- Upright of a loose stand. Three stands carry a motion platform while it is parked, with its drives off and people underneath.
- Heights from the floor: the stand's foot plate has its top at 24 mm; the flat underside of the deck is at 965 mm.
- At the top, a 12 mm thick fork under the deck surrounds the upright on three sides. Its slot is 104 mm wide, and the upright is drawn out of it sideways.
- Worst load: 12 kN straight down on one stand.
- One person carries the stand away before each run. With its 3.5 kg foot plate it should weigh less than 20 kg.
- Dry hall, 18 pieces a year.

Two heights fix the length: 965 − 24 = 941 mm. The rest is a matter of weight and of a steady fit in the fork.

A 100 mm square tube leaves 2 mm of play on each side of the 104 mm slot. It slides out freely, yet the deck can shift only that little across the slot. Flat sides also guide better in a straight slot than a round tube would.

With a 4 mm wall the section is about 1495 mm², so 12 kN gives 8 MPa. Even as a column with a free top it would yield, at about 350 kN, before it buckled. Mild steel S235 is ample.

The tube weighs 1495 × 941 × 7.85 × 10⁻⁶ = 11 kg, or under 15 kg with the foot. A solid bar of the same width would weigh over 70 kg.

It is ordinary square tube, sawn square at both ends, so the deck rests on the full section.

CAD program (OpenSCAD, mm):

```openscad
// Parking leg: the stand's upright. z = 0 is its lower end, on the foot plate, 24 above the floor.

$fn = 96;

beam_h = 175;
deck_top = 1140;
stand = 100;
stand_wall = 4;
stand_r = 8;
stand_plate = [250, 150, 12];
packer = [420, 260, 12];
stand_l = deck_top - beam_h - stand_plate[2] - packer[2];
size = stand;
wall = stand_wall;
corner = stand_r;
length = stand_l;

module rounded_square(size, r) {
    offset(r = r)
        square(size - 2 * r, center = true);
}

linear_extrude(height = length)
    difference() {
        rounded_square(size, corner);
        rounded_square(size - 2 * wall, corner - wall);
    }
```
